Floor of a 27 kg indoor robot's chassis; 50 a year. Origin on its axis, -y ahead, underside 100 mm above ground. The mast brings 55 N m.

Screws from below:
- M4: castors, 45 squares at (±79.9, ±171.3); hem brackets (228, ±9), turned 45, 135, 225, 315°.
- M3: sonars (±22.2, ±211.4), (±37.6, ±215.6).
- M5 into parts above: uprights (±70, -10); struts (±135.5, -106.2), (±118, 99.1).

From above:
- M4: battery (±96, 88±15); driver (±70, -72±30); lidar (±45, -150±17); earth (46, 6).
- M3: inertial sensor (±21, 0); floor sensors (±8, -179), turned 180, ±122°.
- M4 into parts below: forks (±176±16.2, -115±11); spring posts (±176, -45).

Passing through: tyres 140 × 46 at (±218, 0), axle 70 up, rising 6; motor leads (±140, 0); on assembly, from above, the motors' axles, reaching in to x = ±162, and their screwed caps, 22 × 42 at (±176, 0); 2° beams of the 16 mm floor sensors, leaning 30° outward, radius 214.5 at mid-plate, same three bearings; 19 mm grommets (±31, ±191). Battery and driver need air. Skirt opening: radius 254.

Nearly everything here is a hole pattern in one plane, so I cut it from 4.76 mm 6061-T6 plate by laser and tap it in a jig. That thickness gives an M4 thread almost seven turns, so castors and units need no nuts. The laser cuts the tapped holes at 3.3 and 2.5 mm, since the threads' full 4 and 3 mm would leave the taps nothing to cut. Screws that go on into uprights, struts, forks and posts get clearance holes. The struts' feet lie 205 mm apart fore and aft, so 55 N m is about 270 N on a pair, which the plate takes easily.

The outline is a 480 mm disc, 14 mm inside the skirt's opening all round. The tyres stand higher than the plate, so each gets a notch open to the rim, 160 mm long and 4 mm clear of the tyre's inner face. A 60 mm wide bay leads inward from it for the motor's lead, and lets the axle and its 42 mm cap in from above. Inside corners are rounded to 6 mm.

Three windows let air to the units, the largest 130 × 90 mm under the battery. Black powder coat finishes it, with the tapped holes plugged and the earth screw's seat masked.

The model, in build123d:

```python
"""Base plate. Its underside is drawn at z = 0; the places of its neighbours count z from the ground."""

import math
from build123d import *

PLATE = 4.76
SHEET = 2.28
CLEAR = {3: 3.4, 4: 4.5, 5: 5.5}  # clearance holes, ISO 273 medium
TAP_HOLE = {3: 2.5, 4: 3.3}  # cut by the laser, and tapped afterwards
CASTOR_H = 100.0
CASTOR_PITCH = 45.0
CASTOR_R, CASTOR_BEARINGS = 189.0, (-25, 25, -155, 155)  # from the front; the rollers swing just inside the hem
CASTORS = [(CASTOR_R * math.sin(a), -CASTOR_R * math.cos(a)) for a in map(math.radians, CASTOR_BEARINGS)]
CASTOR_SCREWS = [(x + a * CASTOR_PITCH / 2, y + b * CASTOR_PITCH / 2) for x, y in CASTORS for a in (-1, 1) for b in (-1, 1)]
DECK, DECK_R = CASTOR_H + PLATE, 240.0
GUIDE_BEARINGS = range(45, 405, 90)
GUIDE_SCREWS = [(DECK_R - 12, y) for y in (-9, 9)]
EARTH = (46.0, 6.0)
WHEEL_D = 140.0
WHEEL_W = 46.0
TRACK = 436.0
SWING_X = 176.0
SWING_W = 22.0
SWING_L = 115.0
SPRING_ARM = 70.0
BUSH_FLANGE = 1.0
FORK_GAP = SWING_W + 2 * BUSH_FLANGE + 0.4
FORK_CHEEK = 8.0
FORK_PITCH = 22.0
FORK_W = FORK_GAP + 2 * FORK_CHEEK
FORK_SCREWS = [(a * (FORK_W - FORK_CHEEK) / 2, b * FORK_PITCH / 2) for a in (-1, 1) for b in (-1, 1)]
BATTERY_Y = 88.0
BATTERY_SCREWS = [(x, y) for x in (-96, 96) for y in (-15, 15)]
DRIVER_Y = -72.0
DRIVER_SCREWS = [(x, y) for x in (-70, 70) for y in (-30, 30)]
DECK_WINDOWS = [(0, BATTERY_Y, 130, 90), (0, DRIVER_Y, 100, 56), (0, -155, 48, 50)]  # x, y, width, length: for air
IMU_SCREW_X = 21.0
LIDAR_Y = -150.0
RISER_FOOT = 53.0
RISER_SCREWS = [(x, y) for x in (8 - RISER_FOOT, RISER_FOOT - 8) for y in (-17, 17)]
SONAR, FLOOR_SENSOR = (22.0, 71.0, 10.0), (22.0, -16.0, -60.0)
SONAR_X, SONAR_Y, SONAR_TOE_IN = 26.0, 228.0, 15.0  # the fans of a pair cross at the hem, and together cover 55 degrees to each side
FLOOR_R = 194.0
FLOOR_BEARINGS = (-122, 180, 122)
SENSOR_D = 16.0
SENSOR_PITCH = 16.0
SENSOR_TOE = 7.0
SONAR_LEAD = (31.0, 191.0)
SONAR_GROMMETS = [(a * SONAR_LEAD[0], b * SONAR_LEAD[1]) for a in (-1, 1) for b in (-1, 1)]
MAST_Y = -10.0
LOWER_X = 70.0
STRUT_REACH = 96.0
STRUT_TOP_Y = 26.0
STRUT_BEARINGS = (-133, -47, 120, 60)  # from +x, the way from a strut's top to its foot
STRUT_TOPS = [(x, MAST_Y + y) for y in (-STRUT_TOP_Y, STRUT_TOP_Y) for x in (-LOWER_X, LOWER_X)]
STRUT_FEET = [(x + STRUT_REACH * math.cos(a), y + STRUT_REACH * math.sin(a)) for (x, y), a in zip(STRUT_TOPS, map(math.radians, STRUT_BEARINGS))]
GROMMET_HOLE = 19.0
SIDES = (-1, 1)  # right, left


def facing_front(y, z, lean=0.0):
    return Plane((0, y, z), x_dir=(1, 0, 0), z_dir=(0, -math.cos(math.radians(lean)), math.sin(math.radians(lean))))


def deck_holes():
    """The base plate's tapped holes: thread, x, y."""
    m4 = [*CASTOR_SCREWS, *((x, BATTERY_Y + y) for x, y in BATTERY_SCREWS),
          *((x, DRIVER_Y + y) for x, y in DRIVER_SCREWS), *((x, LIDAR_Y + y) for x, y in RISER_SCREWS), EARTH,
          *(tuple((guide * Pos(x, y)).position)[:2] for guide in GUIDES for x, y in GUIDE_SCREWS)]
    m3 = [(-IMU_SCREW_X, 0), (IMU_SCREW_X, 0), *(tuple(place.position)[:2] for place in SENSOR_SCREWS)]
    return [*((4, x, y) for x, y in m4), *((3, x, y) for x, y in m3)]


def down_leg(sensor, more=0.0):
    """The point of a sensor bracket's middle line that lies at the sensor, or more beyond it."""
    reach, lean = sensor[1] + math.copysign(more, sensor[1]), math.radians(sensor[2])
    return -reach * math.sin(lean), -SHEET / 2 - reach * math.cos(lean)


def sensor_seat(sensor):
    """The face of a bracket's leg that looks the way its sensor does."""
    return facing_front(*down_leg(sensor), sensor[2]).offset(SHEET / 2)


def sensor_screws(sensor):
    return [(side * SENSOR_PITCH / 2, sensor[0] - SENSOR_TOE) for side in SIDES]


FLIP = Rot(180, 0, 0)
SONARS = [Rot(0, 0, end) * Pos(side * SONAR_X, -SONAR_Y, CASTOR_H) * Rot(0, 0, -side * SONAR_TOE_IN) for end in (0, 180) for side in SIDES]
FLOOR_BRACKETS = [Rot(0, 0, bearing) * Pos(0, -FLOOR_R, DECK + SHEET) for bearing in FLOOR_BEARINGS]
REAR_FLOOR_HEADS = [Plane(place * sensor_seat(FLOOR_SENSOR).offset(-SHEET).location) for place in FLOOR_BRACKETS]
SENSOR_SCREWS = [*(place * Pos(x, y, -SHEET) * FLIP for place in SONARS for x, y in sensor_screws(SONAR)),
                 *(place * Pos(x, y) for place in FLOOR_BRACKETS for x, y in sensor_screws(FLOOR_SENSOR))]
GUIDES = [Rot(0, 0, bearing) * Pos(0, 0, CASTOR_H) for bearing in GUIDE_BEARINGS]

with BuildPart() as plate:
    with BuildSketch():
        Circle(DECK_R)
        for side in (-1, 1):
            with BuildSketch(mode=Mode.SUBTRACT) as well:
                with Locations((side * (TRACK / 2 + 6), 0)):
                    Rectangle(WHEEL_W + 20, WHEEL_D + 20)
                with Locations((side * (SWING_X - 12), 0)):
                    Rectangle(76, 60)
                fillet(well.vertices(), 6)
            with Locations(*((side * SWING_X + x, y - SWING_L) for x, y in FORK_SCREWS), (side * SWING_X, SPRING_ARM - SWING_L)):
                Circle(CLEAR[4] / 2, mode=Mode.SUBTRACT)
        for x, y, width, length in DECK_WINDOWS:
            with Locations((x, y)):
                RectangleRounded(width, length, 7, mode=Mode.SUBTRACT)
        beams = [head.origin + head.z_dir * (CASTOR_H + PLATE / 2 - head.origin.Z) / head.z_dir.Z for head in REAR_FLOOR_HEADS]
        with Locations(*((beam.X, beam.Y) for beam in beams)):
            Circle(SENSOR_D / 2, mode=Mode.SUBTRACT)
        with Locations(*SONAR_GROMMETS):
            Circle(GROMMET_HOLE / 2, mode=Mode.SUBTRACT)
        with Locations((-LOWER_X, MAST_Y), (LOWER_X, MAST_Y), *STRUT_FEET):
            Circle(CLEAR[5] / 2, mode=Mode.SUBTRACT)
        for thread, x, y in deck_holes():
            with Locations((x, y)):
                Circle(TAP_HOLE[thread] / 2, mode=Mode.SUBTRACT)
    extrude(amount=PLATE)

result = plate.part
```
